Users pull and turn a heavy plug by its PA6 hood with wet gloves; this layer gives them hold. Distances run back from the hood's mouth.

- The hood offers a round bed that narrows from 65.6 mm at 42 mm to 57.2 mm at 108.5 mm, then widens to 72 mm at 120.3 mm and runs straight to 127 mm.
- Two smooth hard panels, on opposite sides, stand 1.5 mm above the bed and narrow toward their ends at 84 mm. They stay bare, as does a lid catch between them.
- Opposite that catch sits a lock slide. Its head, 12.8 mm wide and 5 mm high, starts at radius 32 mm, 104 mm back. It moves 4 mm forward under a screwdriver and should not be knocked. The slide runs in a hard guide, 17 mm wide, that stands out to radius 36.2 mm from 104 mm back to the rear edge.
- The slide locks a nut, 77 mm across, that turns behind the rear edge. Its sixteen lock positions must be readable.
- Pull 275 N, rain, mud, -25 to +40 °C.
- 40,000 a year.

A loose sleeve would creep and trap mud, so the grip is a second shot of a TPE that bonds to PA6. The bonded area is over 10,000 mm², so 275 N loads it with less than 0.03 MPa.

The skin is 1.5 mm thick, flush with the hard panels, so its edges end against steps and cannot be peeled by a glove. At the rear it swells to a band 77.2 mm across, which stops the hand from slipping off.

Studs 0.6 mm high cover the waist in staggered rows. They are low enough to strip from the mould's slides. I leave them out near the panels, the catch and the slide, where the mould shuts off, and on a small field for marking.

Two sloping cheeks flank the rear of the slide's head against knocks from the side, with a gap in front for its 4 mm of travel. Small ticks at the rear edge mark the sixteen lock positions.

CAD program (CadQuery, mm):

```python
"""Hood grip."""

from itertools import pairwise
from math import cos, radians, sin, tan
import cadquery as cq

DRAFT = 0.6
STUD_R, STUD_H, STUD_PITCH, STUDS_ROUND_HOOD, HOOD_STUD_ROWS = 1.2, 0.6, 3.5, 56, 34
HOOD_L, SKIN_T, SKIN_Z = 127, 1.5, -42
WAIST, TAIL_BAND = (30.1, -108), (38.6, -120.3)
HOOD_FLANK = [(34.4, -41), (33.2, -56), (32.4, -68), (31.7, -80), (31.2, -90), (30.7, -99), WAIST]
HARD_PANEL = [(58, -41), (30.5, -47.5), (13, -84)]  # (angle from its middle, z)
FIN_R, FIN_Z, FIN_W, FIN_WEB = 48, -44.5, 6, 3
FIN_NOSE, FIN_BACK = (-36, -12), [(-FIN_R, FIN_Z), (-39, FIN_Z - 0.5), (-31.5, FIN_Z - 3.5)]
SKIRT_R, BED_END = 36, -108.5
SLIDE_W = 10.4
GUIDE_W = 17
GLAND_SLIDE_R, GLAND_SLIDE_Z = 32, -104
GLAND_GUIDE = [(30.5, GLAND_SLIDE_Z), (SKIRT_R + 0.2, GLAND_SLIDE_Z), (SKIRT_R + 0.2, -HOOD_L), (33, -HOOD_L), (33, -118), (30.5, -114)]
NUT_R = 38.5
NOTCHES = 16


def turned(*section):
    """A solid of revolution about z."""
    return cq.Workplane("XZ").polyline(section).close().revolve(360, (0, 0, 0), (0, 1, 0))


def web(width, *outline):
    """An (x, z) outline, extruded evenly to both sides."""
    return cq.Workplane("XZ").polyline(outline).close().extrude(width / 2, both=True)


def between(line, z):
    """The first coordinate of a falling line of points at the level z."""
    (a, z0), (b, z1) = next((span for span in pairwise(line) if z >= span[1][1]), line[-2:])
    return a + (b - a) * (z - z0) / (z1 - z0)


def studs(flank, places):
    """Low studs on a turned flank, at (angle, z)."""
    tip = (STUD_H, 0, 0)
    base = [(-0.1, y * STUD_R, z * STUD_R) for y, z in ((1, 0), (0, 1), (-1, 0), (0, -1))]
    outlines = [base] + [[base[i - 1], base[i], tip] for i in range(4)]
    faces = [cq.Face.makeFromWires(cq.Wire.makePolygon(points, close=True)) for points in outlines]
    stud = cq.Solid.makeSolid(cq.Shell.makeShell(faces))
    return cq.Workplane(obj=cq.Compound.makeCompound([
        stud.moved(cq.Location((0, 0, 0), (0, 0, 1), a) * cq.Location((between(flank, z), 0, z)))
        for a, z in places
    ]))


def hard_panels():
    """Two wedges whose walls stand square on the hood's flank, along the rubber's edge."""
    panels = []
    for y in (12, 36):
        half = [(y * tan(radians(angle)), z) for angle, z in [(HARD_PANEL[0][0], 0), *HARD_PANEL]]
        outline = [(-x, -y, z) for x, z in half] + [(x, -y, z) for x, z in half[::-1]]
        panel = cq.Wire.makePolygon(outline, close=True)
        corners = [v for v in panel.Vertices() if v.Z < -44]
        panels.append(panel.fillet2D(y / 12, corners))
    return cq.Workplane(obj=cq.Solid.makeLoft(panels, True)).mirror("XZ", union=True)


def ticks(z, length):
    """Marks in the rear edge, which line up with the nut's where the slide can lock."""
    return (
        cq.Workplane("XY", origin=(0, 0, z))
        .polarArray(NUT_R + 0.5, 180 / NOTCHES, 360, NOTCHES)
        .rect(2, 0.8)
        .extrude(length, taper=DRAFT)
    )


places = []
for row in range(HOOD_STUD_ROWS):
    z = WAIST[1] + 2.5 + row * STUD_PITCH / 2
    for k in range(STUDS_ROUND_HOOD):
        angle = (k + row % 2 / 2) * 360 / STUDS_ROUND_HOOD
        x, y = (between(HOOD_FLANK, z) * f(radians(angle)) for f in (cos, sin))
        by_panel = z > HARD_PANEL[-1][1] - 4.5 and abs(angle % 180 - 90) < between(HARD_PANEL, z + 4) + 5
        by_slide = x > 0 and abs(y) < GUIDE_W / 2 + 2.5 and z < GLAND_SLIDE_Z + 14
        by_fin = x < 0 and abs(y) < FIN_W and z > FIN_Z - 5
        on_label = x < -22 and z < WAIST[1] + 10
        if not (by_panel or by_slide or by_fin or on_label):
            places.append((angle, z))

# the rubber's outside, and the hard core that it is bonded to
flank = [(between(HOOD_FLANK, SKIN_Z), SKIN_Z), *HOOD_FLANK[1:]]
bond = [(r - SKIN_T, z) for r, z in flank[:-1]] + [(WAIST[0] - SKIN_T, BED_END)]
outside = turned((0, SKIN_Z), *flank, TAIL_BAND, (TAIL_BAND[0], 0.6 - HOOD_L), (TAIL_BAND[0] - 0.6, -HOOD_L), (0, -HOOD_L))
core = turned((0, SKIN_Z), *bond, (SKIRT_R, TAIL_BAND[1]), (SKIRT_R, -HOOD_L), (0, -HOOD_L))

# cheeks that shield the lock slide
cheeks = web(GUIDE_W + 2.4, (29, GLAND_SLIDE_Z + 6), (37.2, GLAND_SLIDE_Z), (37.2, TAIL_BAND[1]), (29, WAIST[1]))
slide_entry = (
    cq.Workplane("XY")
    .box(10, SLIDE_W + 3, 10, centered=(False, True, False))
    .translate((GLAND_SLIDE_R - 0.15, 0, GLAND_SLIDE_Z))
)

grip = (
    outside
    .cut(hard_panels())
    .union(cheeks)
    .cut(slide_entry)
    .cut(core)
    # fin that a socket's lid hooks behind
    .cut(web(FIN_WEB, FIN_NOSE, (-FIN_R, FIN_Z + 4), *FIN_BACK))
    .cut(web(FIN_W, *FIN_BACK, *[(x, z + 1.8) for x, z in FIN_BACK[::-1]]))
    # guide of the lock slide
    .cut(web(GUIDE_W, *GLAND_GUIDE))
    .cut(ticks(-HOOD_L, 2.5))
    .union(studs(HOOD_FLANK, places))
)

result = grip
```
